On a fixed 0.82 mm hardened pin, this gear slows a drive 28:13 and passes it on to the output wheel, with up to 66 N on that last mesh for a moment. Measured along the pin from the plate that holds it, a 1.15 mm collar on the pin ends at 1.0 mm and the front plate begins at 4.4; both mates turn about one axis 3.7 mm away: the driving pinion (13 teeth, module 0.18, shifted out 0.25 module) from 0.85 to 2.30, and the output wheel (27 teeth, module 0.2, shifted in 0.35) from 2.35 to 4.05. The gearbox's side is 2.8 mm from the pin, free speed is 345 rpm at most, the hob here stops at module 0.3, and 200,000 are needed yearly.

The two meshes lie one behind the other, so this is a 28-tooth wheel and a 10-tooth pinion in one piece. Moulding from steel powder gets round the hob's limit. It also lets the pinion start right at the wheel's face, where a hob would need a gap to run out.

The wheel is 1.1 mm wide and ends 0.2 mm short of the output wheel, which it overlaps. Its tips reach 2.67 mm, inside the gearbox's side. The pinion is 2.2 mm long and covers the output wheel's full width. At 3.3 mm overall, the gear keeps 0.05 mm of end float at both ends.

The bore is 0.85 mm, with 0.03 of play on the pin, and leaves 0.4 mm of steel under the pinion's rounded tooth roots. With 66 N on those teeth, the gear is hardened to 46 HRC. A lead-in at the wheel's end helps it onto the pin.

CAD program (CadQuery, mm):

```python
"""Fourth gear. Wheel and pinion in one piece; the wheel's free face is at z = 0, 1.05 mm from the plate that holds the pin. WHEEL_Z and GEAR_END count from the gearbox's rear, 3.8 mm behind the face that the brief measures from."""

from math import acos, cos, degrees, pi, radians, sin, tan
import cadquery as cq

LEAD_IN = 0.1
FLOAT = 0.05  # end float of a gear
PLATE_T = 0.8
REAR_BAY, FRONT_BAY = 2.2, 4.4
MIDDLE_Z = PLATE_T + REAR_BAY
FRONT_Z = MIDDLE_Z + PLATE_T + FRONT_BAY
PIN_BORE = {1: 0.75, 2: 0.85, 4: 0.85}  # by gear: its pin is free in this hole
PILOT_H, PILOT_DEPTH = 0.3, 0.2  # a peg on the middle plate centres gear 3 until the journal is in, and takes its thrust
MODULE = {1: 0.15, 2: 0.15, 3: 0.16, 4: 0.18, 5: 0.2}
PRESSURE_ANGLE, BACKLASH = 20, 0.015  # off each tooth
PINION_TEETH = {0: 12, 1: 10, 2: 10, 3: 13, 4: 10}
WHEEL_TEETH = {1: 26, 2: 33, 3: 36, 4: 28, 5: 27}
SHIFT = {1: 0.25, 2: 0.35, 3: 0.35, 4: 0.25, 5: 0.35}  # outward on a stage's pinion; its wheel takes what the centres leave
PINION_ADDENDUM = 0.95  # modules; it leaves a tip land of 0.3 module
WHEEL_Z = {1: 0.95, 2: 2.25, 3: MIDDLE_Z + PLATE_T + PILOT_H + FLOAT - PILOT_DEPTH, 4: 4.85, 5: 6.15}
WHEEL_T = {1: 0.75, 2: 0.65, 3: 0.7, 4: 1.1, 5: 1.7}
GEAR_END = {0: 1.85, 1: MIDDLE_Z - FLOAT, 2: 4.8, 3: WHEEL_Z[5] - FLOAT, 4: FRONT_Z - FLOAT}
PIN_R = 3.7
PITCH_SUM = {n: MODULE[n] * (PINION_TEETH[n - 1] + WHEEL_TEETH[n]) / 2 for n in MODULE}
CENTRES = {n: PITCH_SUM[n] if n < 3 else PIN_R for n in MODULE}


def polar(r, angle):
    return r * cos(radians(angle)), r * sin(radians(angle))


def gear_outline(module, teeth, shift, addendum):
    """A spur gear with a tooth on +x: involute flanks from the base circle, and fully rounded roots."""
    pitch, pressure, step = module * teeth / 2, radians(PRESSURE_ANGLE), 360 / teeth
    base, tip = pitch * cos(pressure), pitch + module * (addendum + shift)
    half = (module * (pi / 2 + 2 * shift * tan(pressure)) - BACKLASH) / (2 * pitch) + tan(pressure) - pressure
    middle = base + 0.4 * (tip - base)
    foot, waist, land = [degrees(half - tan(a := acos(base / r)) + a) for r in (base, middle, tip)]
    half_gap = radians(step / 2 - foot)
    root = base * (1 / cos(half_gap) - tan(half_gap))  # the root arc leaves the base circle radially

    outline = cq.Workplane("XY").moveTo(*polar(base, -foot))
    for k in range(teeth):
        at = k * step
        outline = (
            outline.threePointArc(polar(middle, at - waist), polar(tip, at - land))
            .lineTo(*polar(tip, at + land))
            .threePointArc(polar(middle, at + waist), polar(base, at + foot))
            .threePointArc(polar(root, at + step / 2), polar(base, at + step - foot))
        )
    return outline.close()


def pinion_outline(n):
    return gear_outline(MODULE[n + 1], PINION_TEETH[n], SHIFT[n + 1], PINION_ADDENDUM)


def wheel_outline(n):
    return gear_outline(MODULE[n], WHEEL_TEETH[n], (CENTRES[n] - PITCH_SUM[n]) / MODULE[n] - SHIFT[n], 1)


n = 4

length = GEAR_END[n] - WHEEL_Z[n]
wheel = wheel_outline(n).extrude(WHEEL_T[n])
pinion = pinion_outline(n).extrude(length - WHEEL_T[n]).translate((0, 0, WHEEL_T[n]))

# A through hole whose mouth has a lead-in.
result = (
    wheel.union(pinion)
    .faces("<Z")
    .workplane()
    .cskHole(PIN_BORE[n], PIN_BORE[n] + 2 * LEAD_IN, 90)
)
```
